A blower housing made of sheet steel ends in a downward outlet, 390 × 340 mm inside, with side walls 1.5 mm thick. The housing floats on springs, so a flexible fabric sleeve joins it to the floor 36 mm below. This part gives the sleeve a flat face to be glued to, at least 13 mm wide outside the housing's side walls. It must not narrow the outlet. The spring seats start 217 mm from the outlet's centre line, beyond the 390 mm width, and the blower needs a few millimetres to move. The load is only the sleeve's pull and the fan's pressure, taken as 300 Pa. Damp air passes through. Make 300 a year.

A flat ring answers this: 420 × 370 mm outside and 390 × 340 mm inside, so it leaves the outlet its full size. The rim is 15 mm wide. The side walls stand on its inner 1.5 mm, which leaves 13.5 mm for the glue.

A wider rim would use up the room beside the springs. As it is, the edge lies 210 mm from the centre line, 7 mm from the nearest spring seat.

The ring is laser cut in one piece from 1.52 mm galvanised sheet, with no joints to leak or to make a step under the fabric. It is stitch-welded to the housing's sides, and the welds are touched up with zinc paint.

The part in CadQuery (millimetres):

```python
"""Outlet flange."""

import cadquery as cq

T_FRAME = 1.52
SCROLL_W = 390
SCROLL_FRONT = 296
OUTLET_BACK = 44
OUTLET_RIM = 15
OUTLET_L = SCROLL_FRONT + OUTLET_BACK
w = SCROLL_W + 2 * OUTLET_RIM
h = OUTLET_L + 2 * OUTLET_RIM
rim = OUTLET_RIM
t = T_FRAME

result = (
    cq.Workplane("XY")
    .rect(w, h)
    .rect(w - 2 * rim, h - 2 * rim)
    .extrude(t)
)
```
